Job: carry one end of a sweeping roller and turn it. Measure everything outward from the end face of the roller's plastic core.

- The core has a 60 mm bore. Two opposite lugs, 11.8 mm wide, begin 20 mm inside it and reach in to 18 mm from the axis.
- A tunnel wall lies at 18 to 21 mm, with an opening 32 mm wide.
- A double-row ball bearing, bore 20 mm, sits at 40 to 60.6 mm. Its inner ring is 28.6 mm across.
- A chain sprocket, bore 20 mm with a 6 mm keyway, follows up to 83.6 mm. Its chain runs at 80 mm on a pitch radius of 38.6 mm. A washer and an M8 bolt in the shaft's end hold it.

Torque is 16 N m, with peaks of 32 N m. The core must slide off along the axis. Wet dust everywhere. One per machine, 300 a year.

Most of the driver is round and concentric, so it is turned in one piece from C45, given a milled slot and keyseat, and zinc plated.

A plug of 59.6 mm enters the core by 35 mm, and an 80 mm flange, 5 mm thick, stops it. A slot across the plug's end, 12 mm wide and 16 mm deep, takes the two lugs. The core pushes on without fasteners. At 32 N m each lug carries about 670 N at a radius of 24 mm, some 4 MPa on the plastic.

A 26 mm neck passes the tunnel wall with 3 mm of room on each side and forms the shoulder for the bearing's inner ring. The 19.98 mm seat then takes bearing and sprocket. It ends 0.3 mm inside the sprocket's face, so the washer clamps the row and not the shaft.

Peak chain pull is 830 N, 30 mm from the bearing's middle: 31 MPa in bending. The 16 mm keyseat sees about 105 MPa on its flank at peak, which C45 takes.

CAD program (FreeCAD, mm):

```python
"""Roller driver. Its slot takes the two lugs in the brush's core.

Drawn from the plug's inner end, with z pointing outward; the core's end face lies at z = 35.
"""

import math
import FreeCAD as App
import Part
from FreeCAD import Vector

CHAMFER = 0.5


def length(steps):
    """Of a turned piece, given as (diameter, length) steps."""
    return sum(step[1] for step in steps)


PLUG = [(59.6, 35), (80, 5), (26, 35)]
DRIVER = [*PLUG, (19.98, 43.3)]
DRIVER_SLOT, DRIVER_KEY, END_THREAD = (12, 16), (6, 16, 107), 20


def block(xs, ys, zs):
    """A box between these limits."""
    return Part.makeBox(xs[1] - xs[0], ys[1] - ys[0], zs[1] - zs[0], Vector(xs[0], ys[0], zs[0]))


def contour(steps, bore=False):
    """(radius, z) along the steps of a shaft or a bore, with a lead-in chamfer on each outer corner."""
    s, points = -1 if bore else 1, []
    ends = [length(steps[:k]) for k in range(len(steps) + 1)]
    sizes = [-s * math.inf, *(step[0] for step in steps), -s * math.inf]
    for before, d, after, z0, z1 in zip(sizes, sizes[1:], sizes[2:], ends, ends[1:]):
        c0, c1 = (CHAMFER * (d > 0 and s * (d - other) > 2 * CHAMFER) for other in (before, after))
        points += [(d / 2 - s * c0, z0), (d / 2, z0 + c0), (d / 2, z1 - c1), (d / 2 - s * c1, z1)]
    return list(dict.fromkeys(points))


def turn(outside, bore):
    """Revolves a stepped section about z."""
    corners = contour(outside) + contour(bore, bore=True)[::-1]
    points = [Vector(r, 0, z) for r, z in corners]
    section = Part.Face(Part.makePolygon(points + points[:1]))
    return section.revolve(Vector(0, 0, 0), Vector(0, 0, 1), 360)


def end_tapped(outside, d):
    """The bore of a shaft that has a thread in its upper end."""
    return [(0, length(outside) - END_THREAD), (d, END_THREAD)]


def keyseat_floor(d, width):
    """From the axis to the floor of a shaft's keyseat, DIN 6885."""
    return d / 2 - {6: 3.5, 8: 4}[width]


def keyseat(d, width, long, z):
    x, r = keyseat_floor(d, width), width / 2
    low, high = z - long / 2 + r, z + long / 2 - r
    slot = Part.Wire([
        Part.LineSegment(Vector(x, r, low), Vector(x, r, high)).toShape(),
        Part.Arc(Vector(x, r, high), Vector(x, 0, high + r), Vector(x, -r, high)).toShape(),
        Part.LineSegment(Vector(x, -r, high), Vector(x, -r, low)).toShape(),
        Part.Arc(Vector(x, -r, low), Vector(x, 0, low - r), Vector(x, r, low)).toShape(),
    ])
    return Part.Face(slot).extrude(Vector(d, 0, 0))


part = turn(DRIVER, end_tapped(DRIVER, 8))
part = part.cut(keyseat(20, *DRIVER_KEY))
part = part.cut(block((-40, 40), (-DRIVER_SLOT[0] / 2, DRIVER_SLOT[0] / 2), (0, DRIVER_SLOT[1])))

result = part
Part.show(result)
```
